We need the end wall of a pump enclosure. The pump set slides in through this end, so the wall must come off.

Measure from the enclosure's door-side face and from the hall floor. The enclosure is 1,322 mm wide and 2,105 mm high.

- Two 40 mm posts, at 50 and 1,300 mm, have M6 threads at heights 700 and 1,800.
- Below is a tub with its rim at 440, 2 mm outside the wall. A sill, 460 high, fills the first 30 mm.
- A door hangs on this wall. Its hinge leaves lie in the door-side face at heights 624 and 1,945, from 10 to 28 mm in from the wall's outside.
- A main switch on the rubber-mounted pump set passes at 450 mm, height 1,639: Ø74, with a Ø96 flange inside.
- An M22 stop button sits at 105 mm, height 1,100.
- The motor's axis is at 980 mm, height 849. A fan opposite draws 1,900 m³/h.

20 a year.

The wall is 2 mm sheet of DC01, 1,322 × 1,685 mm, cut by laser, folded once and powder-coated. Four M6 screws hold it to the posts, so it comes off for the pump set.

- Its lower edge is at 420 mm, 20 mm inside the tub, so drips fall into it.
- The door-side edge returns by 28 mm, which gives the hinge leaves a flat to be welded to. Its lower corner is cut away by 30 × 42 mm to clear the sill.
- The main switch moves with the pump set. Its hole is Ø84, which leaves 5 mm round the Ø74 collar. The Ø96 flange overlaps the hole by 6 mm, so it stays covered.
- Behind the motor are 160 slots of 110 × 8 mm, 0.139 m² in all. The fan's air enters at 0.53/0.139 = 3.8 m/s.
- The stop button has a Ø22.5 hole.

CAD program (CadQuery, mm):

```python
"""Unit far wall. x = 0 is 20 mm in from the door-side face, z = 0 is the hall floor, and y points out of the enclosure."""

import cadquery as cq

TRAY_Z = 110
UNIT_X0, UNIT_Y1, UNIT_TOP = -20, 3895, 2105
UNIT_X1 = 1302
PLINTH_TOP = 440
PLINTH_T = 4
SKIN, DOOR_DEPTH, DOOR_GAP, DOOR_Z0 = 2, 30, 4, 464
UNIT_SEAMS = (1775, 2425, 2790, 3010, 3460, 3865)
FRAME_TUBE = 40
BEARER_H = 60
BUFFER_H = 55
SKID_BEAM_H = 160
SKID_T = 20
SKID_TOP = TRAY_Z + PLINTH_T + BEARER_H + BUFFER_H + SKID_BEAM_H + SKID_T
MOTOR_H = 280
PUMP_X = 960
MOTOR_Z = SKID_TOP + SKID_BEAM_H + MOTOR_H
BOX_X = 535
BOX_H = 1600
WALL_PIPE_Z = 1100

UNIT_POST_XS = (UNIT_X0 + DOOR_DEPTH + FRAME_TUBE / 2, UNIT_X1 - SKIN - FRAME_TUBE / 2)
UNIT_SCREW_ZS = (700, 1800)
FAR_WALL_SCREWS = [(x, z) for x in UNIT_POST_XS for z in UNIT_SCREW_ZS]
UNIT_STOP = (85, WALL_PIPE_Z)  # round the corner from the last door

DRIVE_Z = 105
MAIN_SWITCH = (BOX_X - DRIVE_Z, SKID_TOP + BOX_H / 2 + 430)


def end_wall(y, seam):
    """An end wall that returns round the corner to carry a door's hinges."""
    edge = seam + DOOR_GAP / 2
    bend = 2 * SKIN  # outside radius
    wall = (
        cq.Workplane("XY", origin=(0, 0, PLINTH_TOP - 20))
        .moveTo(UNIT_X1, y)
        .lineTo(UNIT_X0 + bend, y)
        .tangentArcPoint((-bend, -bend))
        .lineTo(UNIT_X0, edge)
        .lineTo(UNIT_X0 + SKIN, edge)
        .lineTo(UNIT_X0 + SKIN, y - bend)
        .tangentArcPoint((SKIN, SKIN))
        .lineTo(UNIT_X1, y - SKIN)
        .close()
        .extrude(UNIT_TOP - PLINTH_TOP + 20)
    )
    notch = cq.Workplane("XY", origin=(UNIT_X0, seam, 0)).box(
        DOOR_DEPTH, y - seam, DOOR_Z0 - 2, centered=False
    )
    return wall.cut(notch)


def outside(part, x=0, z=0):
    """The outer face of the wall, with x away from the door side and y up."""
    return part.copyWorkplane(cq.Workplane("XZ", origin=(x, UNIT_Y1, z)))


part = end_wall(UNIT_Y1, UNIT_SEAMS[-1])
part = outside(part).pushPoints(FAR_WALL_SCREWS).circle(6.6 / 2).cutBlind(SKIN)
part = outside(part).pushPoints([UNIT_STOP]).circle(22.5 / 2).cutBlind(SKIN)  # 22 hole
part = outside(part).pushPoints([MAIN_SWITCH]).circle(84 / 2).cutBlind(SKIN)  # the main switch moves with the skid
part = (
    outside(part, PUMP_X + 30, MOTOR_Z)
    .rarray(130, 16, 4, 40)
    .slot2D(110, 8)
    .cutBlind(SKIN)  # cooling air comes in behind the motor
)

result = part
```
